- Front half of the tilting nose-camera housing on a toy quadcopter. A finger sets it from level to 45 degrees down.
- Datum: centre of the tilt axis; x to the craft's right, y forwards, z up.
- Camera module: 9 x 9 x 3.2 mm, front face at y = 5.6; lens 8.4 mm across, its rim at y = 11.7 and the top of its domed glass at y = 12.6.
- The rear half meets this one in the plane y = 0, with 1.3 mm pegs, 2 mm long, at x, z = (-6, 4.6) and (6, -4.6).
- Bearings: bores of 3.2 mm from x = ±9.3 to ±11.5. Rubber rings, 3 mm inside with 1 mm cord, lie against their inner faces and should be squeezed to 0.8 mm.
- The lens end looks through a slot 15.0 mm wide in a cover that curves round the tilt axis. The cover's outside is 10.0 mm from the axis; its inside comes as near as 8.73 mm, at the front. The slot's ends are the stops, shaped for a height of 10.5 mm.
- Outdoor toy; 200,000 a year.

The housing splits across the tilt axis, so this half draws straight out along the lens and needs no slides. It is ABS, like other toy housings, and glues well.

The drum has a radius of 8.5 mm with 1 mm walls. The module's front corners lie 7.2 mm from the axis, so they clear the inside by 0.3 mm. A drum of 8.7 mm would clear the cover by only 0.03 mm at the front, on both sides of the slot, and the pins have 0.1 mm of play in their bores, so it would rub. 8.5 mm leaves 0.23 mm. The rear half must match, so its designer is asked to bring its radius down from 8.7 to 8.5 mm too. A frame 9.1 mm square locates the module, and an 8.5 mm bore centres its lens.

The barrel is an oval of 14.4 x 10.4 mm at its mouth. That leaves 0.3 mm on each side in the slot, and its top and bottom meet the slot's ends at the two stops. It reaches y = 11.8, so a finger can push it and the lens's rim sits just inside. The domed glass stands 0.8 mm proud, so the finger belongs on the barrel's sides.

Left solid, those sides would be 2.95 mm thick beside the bore, three times the drum's wall, and would sink or hold voids at the mouth. A groove in each, 45 degrees up and down from its middle, cores it out as far as the drum's surface, 3.3 to 4.2 mm deep. The groove is 1.3 mm wide in the middle and 0.6 mm at its ends, between a wall of 0.65 mm round the lens and one of 1 mm outside. Just past the grooves' ends, and behind them by the module's seat, a little over 2 mm stays solid, so a slight sink can remain there.

The drum is 17 mm wide. Its ends stand 0.8 mm from the bearings, which squeezes the rings for friction. Half-round pins of 3.0 mm on each side complete the bearing with the rear half's. Two sockets of 1.4 mm, 2.4 mm deep, take the pegs. Beyond the sockets their bosses are solid and 3.2 mm across, so as drawn they can sink the drum's face beside the barrel. Before the mould is cut, the sockets must be made 5.3 mm deep, which still leaves at least 1 mm of wall over their ends.

CAD program (build123d, mm):

```python
"""Camera front. The origin is the centre of the tilt axis and z is up, but the lens looks along -y and +x is the craft's left: half a turn about z from the brief's axes."""

import math
from functools import cache
from build123d import *

WALL = 1.0
RIB_DRAFT = math.tan(math.radians(0.6))
DRUM_R, DRUM_HALF, TRUNNION_D, TRUNNION_END = 8.5, 8.5, 3.0, 11.2
BARREL_W, BARREL_H, BARREL_R, BARREL_OUT, NOSE_LENS_D = 14.4, 10.4, 4.9, 11.8, 8.4
NOSE_CAMERA_W = 9.0
NOSE_CAMERA_FACE = -5.6
DRUM_PEGS, DRUM_PEG_D = [(6.0, 4.6), (-6.0, -4.6)], 1.3


def outline(corners, z=0.0, inset=0.0):
    """A closed wire at height z through corners (x, y, radius), anticlockwise, drawn in by inset."""
    points, edges, stops = [Vector(c[0], c[1], z) for c in corners], [], []
    for k, corner in enumerate(corners):
        before, after = (points[k] - points[k - 1]).normalized(), (points[(k + 1) % len(points)] - points[k]).normalized()
        inward = Vector(-before.Y - after.Y, before.X + after.X) / (1 + before.dot(after))
        tip, turn = points[k] + inward * inset, math.atan2(before.cross(after).Z, before.dot(after))
        if len(corner) > 2:
            radius = math.copysign(corner[2], turn) - inset
            run = abs(radius * math.tan(turn / 2))
            stops.append((tip - before * run, tip + inward * radius * (1 - math.cos(turn / 2)), tip + after * run))
        else:
            stops.append((tip,))
    for k, stop in enumerate(stops):
        if len(stop) > 1:
            edges.append(Edge.make_three_point_arc(*stop))
        if (stops[(k + 1) % len(stops)][0] - stop[-1]).length > 1e-6:
            edges.append(Edge.make_line(stop[-1], stops[(k + 1) % len(stops)][0]))
    return Wire(edges)


def drafted(corners, *levels):
    """A solid of that plan through levels (z, inset)."""
    return Solid.make_loft([outline(corners, z, inset) for z, inset in sorted(levels)], ruled=True)


def rectangle(x0, x1, y0, y1, *radius):
    return [(x0, y0, *radius), (x1, y0, *radius), (x1, y1, *radius), (x0, y1, *radius)]


def slab(x0, x1, y0, y1, z0, z1):
    return Solid.make_box(x1 - x0, y1 - y0, z1 - z0, Plane((x0, y0, z0)))


def rib(corners, root, tip, draft=RIB_DRAFT):
    """A rib or pocket that has its plan at the tip and widens toward the root."""
    return drafted(corners, (root, -abs(tip - root) * draft), (tip, 0))


def post(x, y, d, root, tip, draft=RIB_DRAFT):
    """A boss or cored hole that has its diameter at the tip and widens toward the root."""
    place, height = Plane((x, y, root), x_dir=(1, 0, 0), z_dir=(0, 0, tip - root)), abs(tip - root)
    return Solid.make_cone(d / 2 + height * draft, d / 2, height, place) if draft else Solid.make_cylinder(d / 2, height, place)


def pin(x, y, d, z0, z1):
    return post(x, y, d, z0, z1, 0)


def both(*shapes):
    return [side for shape in shapes for side in (shape, shape.mirror(Plane.YZ))]


def barrel(back, front):
    """The nose camera's barrel, along -y from the tilt axis."""
    plan = rectangle(-BARREL_W / 2, BARREL_W / 2, -BARREL_H / 2, BARREL_H / 2, BARREL_R)
    return Plane.XZ * rib(plan, back, front)


def half_drum(inset=0.0):
    """The half of the camera drum on the -y side of its axis."""
    ends = Plane.XZ * drafted(rectangle(-DRUM_HALF, DRUM_HALF, -12, 12), (0, inset), (12, inset + 12 * RIB_DRAFT))
    return Solid.make_cylinder(DRUM_R - inset, 20, Plane.YZ.offset(-10)) & ends


def half_trunnions():
    return both(Solid.make_cylinder(TRUNNION_D / 2, TRUNNION_END - DRUM_HALF + 0.5, Plane.YZ.offset(DRUM_HALF - 0.5)) & slab(0, 15, -5, 0, -5, 5))


@cache
def make_camera_front():
    pocket = NOSE_CAMERA_W / 2 + 0.05
    with BuildPart() as front:
        add([half_drum(), barrel(5.0, BARREL_OUT), *half_trunnions()])
        add(half_drum(WALL), mode=Mode.SUBTRACT)
        # frame that takes the camera module, and sockets for the back's pegs
        add(Plane.XZ * rib(rectangle(-pocket - 1.3, pocket + 1.3, -pocket - 1.3, pocket + 1.3), DRUM_R, -NOSE_CAMERA_FACE - 1.5) & half_drum(WALL / 2))
        add([Plane.XZ * post(x, z, 3.2, DRUM_R, 0) & half_drum(WALL / 2) for x, z in DRUM_PEGS])
        add(Plane.XZ * rib(rectangle(-pocket, pocket, -pocket, pocket), 0, -NOSE_CAMERA_FACE), mode=Mode.SUBTRACT)
        add([Plane.XZ * pin(x, z, DRUM_PEG_D + 0.1, 0, 2.4) for x, z in DRUM_PEGS], mode=Mode.SUBTRACT)
        add(Plane.XZ * post(0, 0, NOSE_LENS_D + 0.1, 0, BARREL_OUT), mode=Mode.SUBTRACT)
        # grooves on each side of the lens ring, down to the drum's surface, so that the barrel's flanks don't sink
        plan, low = rectangle(-BARREL_W / 2, BARREL_W / 2, -BARREL_H / 2, BARREL_H / 2, BARREL_R), DRUM_R - 1.5
        groove = Plane.XZ * drafted(plan, (low, WALL + 0.05), (BARREL_OUT, WALL)) & Plane.XZ * rib([(0, 0), (8, -8), (8, 8)], BARREL_OUT, low)
        add(both(groove.cut(Plane.XZ * post(0, 0, NOSE_LENS_D + 1.4, low, BARREL_OUT), half_drum())), mode=Mode.SUBTRACT)
    return front.part


result = make_camera_front()
```
